Where a motor's power lead leaves its plastic cap, the gap round the lead has to be closed. Resin is later poured into the upturned cap and must not run out, and the lead should not bend over a hard edge.

- Lead: round, 7.8 mm across, rubber jacket.
- Cap: a hole of 9.2 mm in a wall 1.5 mm thick. The hole's centre is 5.6 mm above the cap's rim, and the cap is 11.8 mm high.
- Datum: the wall's outer face on the lead's axis. Inside, up to 2.5 mm from this face is free.
- The resin takes any pull on the lead.
- Environment: oil mist, hose water, up to 100 °C.
- 20,000 a year.

NBR stands oil and bends with the lead, and a simple round shape moulds easily.

The bore is 7.4 mm, 0.4 mm under the lead, so the sleeve grips all round and holds back the liquid resin. The neck is 9.16 mm across, a close fit in the 9.2 mm hole with room for a film of glue. It is glued in before the lead is threaded, because the lead would swell a loose neck to about 9.5 mm; in the hole, the lead presses it tight against the wall. It is 1.9 mm long, so it passes right through the wall and ends 0.4 mm inside.

Outside, a collar 11 mm across covers the hole's edge by 0.9 mm and gives the neck a stop when it is pushed in. It just fits above the cap's rim, since the hole's centre is only 5.6 mm up. From there the sleeve tapers over 2.6 mm to a thin edge, 0.5 mm proud of the lead, so support fades out instead of ending at a corner.

CAD program (CadQuery, mm):

```python
"""Power sleeve."""

import cadquery as cq

GLUE = 0.02
POWER_LEAD = 7.8
SLEEVE_WALL = 0.7
SLEEVE_NECK = 1.9
SLEEVE_GRIP = 0.4  # the bore is so much under the lead

lead = POWER_LEAD
collar = 11
length = 3

r, neck = (lead - SLEEVE_GRIP) / 2, lead / 2 + SLEEVE_WALL - GLUE

result = (
    cq.Workplane("XZ")
    .polyline([
        (r, -SLEEVE_NECK),
        (neck, -SLEEVE_NECK),
        (neck, 0),
        (collar / 2, 0),
        (collar / 2, 0.4),
        (lead / 2 + 0.3, length),
        (r, length),
    ])
    .close()
    .revolve(360, (0, 0, 0), (0, 1, 0))
)
```
